This wall closes the side of a two-tier locker cabinet opposite its doors. It is in full view and gets bumped by beds.

Datum: the cabinet's vertical axis, at the level where the wall starts; x along the wall, y toward it.

- Floors and roof, each 1.9 mm thick, have their top faces at z 2, 321 and 640. Their edges run at y 225.1 as far as x ±186.4, then turn in by 33°.
- The end walls' vertical edges stand at x ±263.7, y 177.2 (outer face); they are 1.9 mm aluminium, and outer faces must be flush.
- Nothing may stand above z 640, where a hood sits.
- A hand pushes anywhere on it with 100 N.
- No tool or finger may open a seam into the lockers.
- Wiped daily; 200 a year.

Security and looks both speak for few seams, so flat and facets are one sheet: 1.9 mm aluminium 5052, laser cut and bent twice by 33°. The only vertical joints are then at the end walls, where equal thickness and the same metal make a flush weld that can be dressed and powder coated.

The flat is 374 mm wide between bends and each facet 91.5 mm, which brings the edges to the end walls. The height is 640 mm, from the starting level to the roof's top face.

The creases and the floors divide the wall into fields of about 374 x 319 mm. A 100 N push in the middle of one bends it by about 0.0135 × 100 × 319² / 45,000 = 3 mm, and it springs back. So it needs no stiffeners, and the lockers stay smooth inside.

There are no holes: the wall is welded to floors, roof and end walls.

The model, in CadQuery:

```python
"""Back wall. Drawn on the side of -y, from z 475 up: lowered by 475 and turned half round about z, it stands at the brief's datum."""

import math
import cadquery as cq

THIN, SHEET, PLATE, HEAVY = 1.21, 1.9, 3.04, 4.76  # sheet gauges
BEND_R = {THIN: 1.5, SHEET: 2, PLATE: 4, HEAVY: 6}  # inside radius on the brake
HALF, CREASE_X, FACET = 227, 187, 33
FLOOR_Z = 477
TIER = 319
ROOF_Z = FLOOR_Z + 2 * TIER
WALL_EDGE_S = 91.5
PLINTH_TOP = 475


def sin(degrees):
    return math.sin(math.radians(degrees))


def cos(degrees):
    return math.cos(math.radians(degrees))


def tan(degrees):
    return math.tan(math.radians(degrees))


def on_facet(along, out=0.0):
    """Plan point of the front right facet: so far along from the crease, so far out from the carcass."""
    return (CREASE_X + along * cos(FACET) + out * sin(FACET), -HALF + along * sin(FACET) - out * cos(FACET))


def crease(out=0.0):
    return (CREASE_X + out * tan(FACET / 2), -HALF - out)


def flipped(points, x=1, y=1):
    return [(x * p[0], y * p[1], *p[2:]) for p in points]


def faceted(along, out):
    """The line of a panel over the right side and both its facets."""
    return [*flipped([on_facet(along, out), crease(out)], x=-1), crease(out), on_facet(along, out)]


wall = (
    cq.Workplane("XY", origin=(0, 0, PLINTH_TOP))
    .polyline(faceted(WALL_EDGE_S, 0) + faceted(WALL_EDGE_S, -SHEET)[::-1])
    .close()
    .extrude(ROOF_Z - PLINTH_TOP)
)
# inside of the bends, then outside
wall = wall.edges("|Z").edges("<<Y[-2]").fillet(BEND_R[SHEET])
wall = wall.edges("|Z").edges("<Y").fillet(BEND_R[SHEET] + SHEET)

result = wall
```
